Floor, front wall and rear edge of a mower's electrics bay; 600 a year. Rain and hose water may enter on slopes. Contents weigh 9 kg, with 5 g jolts.

Datum: centreline (x, left positive), front face (y), floor underside (z), in mm.

- Side plates: 606 apart, 3 thick. Locating slots 12.4 long: at the front face, z 130 and 234; at floor level, y 27.
- Lid: underside at z 251, rear inner face at y 176. M6 screws at x 0 and ±242; front z 238, rear z 22.
- Cable grommets, 42 holes: x ±273, z 201.
- Front wall units, M4: x 145 and −238, z 203.
- Battery strap, M6: x 48 and 284, y 88.
- Board, M3: x −285 and −185, y 18 and 158.
- Floor units, M4: x −60 and −138, y 20 and 156; x 10, y 14, 78, 98 and 162; x 52, y 13, 61, 118 and 166.

The side plates can close the ends, so the bay needs only three faces. One 2 mm DC01 blank, laser cut and bent twice, gives a 249 mm front wall, the floor and a 36 mm rear lip. It needs no press tool.

Tabs 12 mm wide reach 2.5 mm into the side plates' slots. They set the box square for welding and stay below the outer face.

So that no nut has to be held behind the sheet, the floor and lid fixings are holes for self-clinching parts: eight M6, twelve M4 and four M3. The two wall units have plain 4.5 mm holes.

Half-round drains of 5 mm radius are cut into the floor's edges near all four corners, so one is lowest on any slope.

At 5 g the contents press with 440 N, or 33 N m over the 606 mm span. If the lip alone took half, it would see 16,700 / 432 mm³ = 39 MPa.

The model, in CadQuery:

```python
"""Box. Front wall, floor and rear lip of the electrics box; y = 0 is its front face, and its floor's underside is at z = 297."""

import cadquery as cq

SIDES = (1, -1)  # left, right
PANEL_T = 2
SIDE_T = 3
CLEAR = {4: 4.5, 6: 6.6, 8: 9, 10: 11}  # clearance holes
CLINCH = {3: 4.2, 4: 5.4, 6: 8.7}  # holes for self-clinching nuts and stand-offs
BODY_X = 306
BAY_X = BODY_X - SIDE_T
TOP_Z = 550
BOX_Y, BOX_FLOOR_Z, BOX_LIP_Z = 304, 297, 333
TAIL_Y = 483
LID_Y = TAIL_Y - 1
LID_DEPTH = LID_Y - BOX_Y
DRAIN_YS, DRAIN_R = (317, 467), 5  # in the floor's four corners, so that one is lowest on any slope
LID_SCREW_XS = (-242, 0, 242)
LID_FRONT_SCREW_Z = 535
LID_REAR_SCREW_Z = 319
BOX_TAB_ZS, FLOOR_TAB_Y, BOX_TAB_W = (427, 531), 331, 12
GROMMET_X, GROMMET_Z, GROMMET_HOLE_D = 273, 498, 42
BOX_MIDDLE_Y = 392
BATTERY, BATTERY_XS = (98, 151, 95), (117, 215)  # 12 V 12 Ah blocks
LINING_FITTED = 4
STRAP_X = sum(BATTERY_XS) / 2
STRAP_Y = BOX_MIDDLE_Y
STRAP_HALF = BATTERY[0] + LINING_FITTED + PANEL_T
STRAP_BOLT_X = STRAP_HALF + 14
BOARD_X = -235
BOARD = (110, 150)
BOARD_HOLE_INSET = 5
BOARD_HOLES = [(i * (BOARD[0] / 2 - BOARD_HOLE_INSET), j * (BOARD[1] / 2 - BOARD_HOLE_INSET)) for i in SIDES for j in SIDES]
DRIVER_XS = (-60, -138)
DRIVER_HOLE_Y = 68
SWITCHGEAR_X = 10
CONTACTOR_Y = 350
BREAKER_Y = 434
SWITCHGEAR_HOLE_Y = 32
FLOOR_SCREWS = [(x, BOX_MIDDLE_Y + j * DRIVER_HOLE_Y) for x in DRIVER_XS for j in SIDES]
FLOOR_SCREWS += [(SWITCHGEAR_X, y + j * SWITCHGEAR_HOLE_Y) for y in (CONTACTOR_Y, BREAKER_Y) for j in SIDES]
FUSE_X, FUSE_Y, ALTERNATOR_FUSE_Y, FUSE_HOLE_Y = 52, 446, 341, 24
FLOOR_SCREWS += [(FUSE_X, y + j * FUSE_HOLE_Y) for y in (FUSE_Y, ALTERNATOR_FUSE_Y) for j in SIDES]
RECEIVER_X, SOLENOID_X, WALL_SCREW_Z = 145, -238, 500

depth = LID_DEPTH - PANEL_T
wall_top = TOP_Z - 2 * PANEL_T

# folded sheet: wall, floor and lip
part = (
    cq.Workplane("YZ", origin=(-BAY_X, 0, 0))
    .polyline([
        (0, wall_top),
        (0, BOX_FLOOR_Z),
        (depth, BOX_FLOOR_Z),
        (depth, BOX_LIP_Z),
        (depth - PANEL_T, BOX_LIP_Z),
        (depth - PANEL_T, BOX_FLOOR_Z + PANEL_T),
        (PANEL_T, BOX_FLOOR_Z + PANEL_T),
        (PANEL_T, wall_top),
    ])
    .close()
    .extrude(2 * BAY_X)
    .edges("|X").edges(">>Z[1]").fillet(PANEL_T)
    .edges("|X").edges("<Z").fillet(2 * PANEL_T)
)

# tabs
wall_tabs = (
    cq.Workplane("XZ")
    .pushPoints([(0, z) for z in BOX_TAB_ZS])
    .rect(2 * BODY_X - 1, BOX_TAB_W)
    .extrude(-PANEL_T)
)
floor_tabs = (
    cq.Workplane("XY", origin=(0, FLOOR_TAB_Y - BOX_Y, BOX_FLOOR_Z))
    .box(2 * BODY_X - 1, BOX_TAB_W, PANEL_T, centered=(True, True, False))
)
part = part.union(wall_tabs).union(floor_tabs)

# holes
wall_holes = (
    cq.Workplane("XZ")
    .pushPoints([(x, LID_FRONT_SCREW_Z) for x in LID_SCREW_XS])
    .circle(CLINCH[6] / 2)
    .pushPoints([(GROMMET_X, GROMMET_Z), (-GROMMET_X, GROMMET_Z)])
    .circle(GROMMET_HOLE_D / 2)
    .pushPoints([(RECEIVER_X, WALL_SCREW_Z), (SOLENOID_X, WALL_SCREW_Z)])
    .circle(CLEAR[4] / 2)
    .extrude(-PANEL_T)
)
lip_holes = (
    cq.Workplane("XZ", origin=(0, depth - PANEL_T, 0))
    .pushPoints([(x, LID_REAR_SCREW_Z) for x in LID_SCREW_XS])
    .circle(CLINCH[6] / 2)
    .extrude(-PANEL_T)
)
floor_holes = (
    cq.Workplane("XY", origin=(0, -BOX_Y, BOX_FLOOR_Z))
    .pushPoints(FLOOR_SCREWS)
    .circle(CLINCH[4] / 2)
    .pushPoints([(STRAP_X + s * STRAP_BOLT_X, STRAP_Y) for s in SIDES])
    .circle(CLINCH[6] / 2)
    .pushPoints([(BOARD_X + x, BOX_MIDDLE_Y + y) for x, y in BOARD_HOLES])
    .circle(CLINCH[3] / 2)
    .pushPoints([(s * BAY_X, y) for s in SIDES for y in DRAIN_YS])
    .circle(DRAIN_R)
    .extrude(PANEL_T)
)

result = part.cut(wall_holes).cut(lip_holes).cut(floor_holes)
```
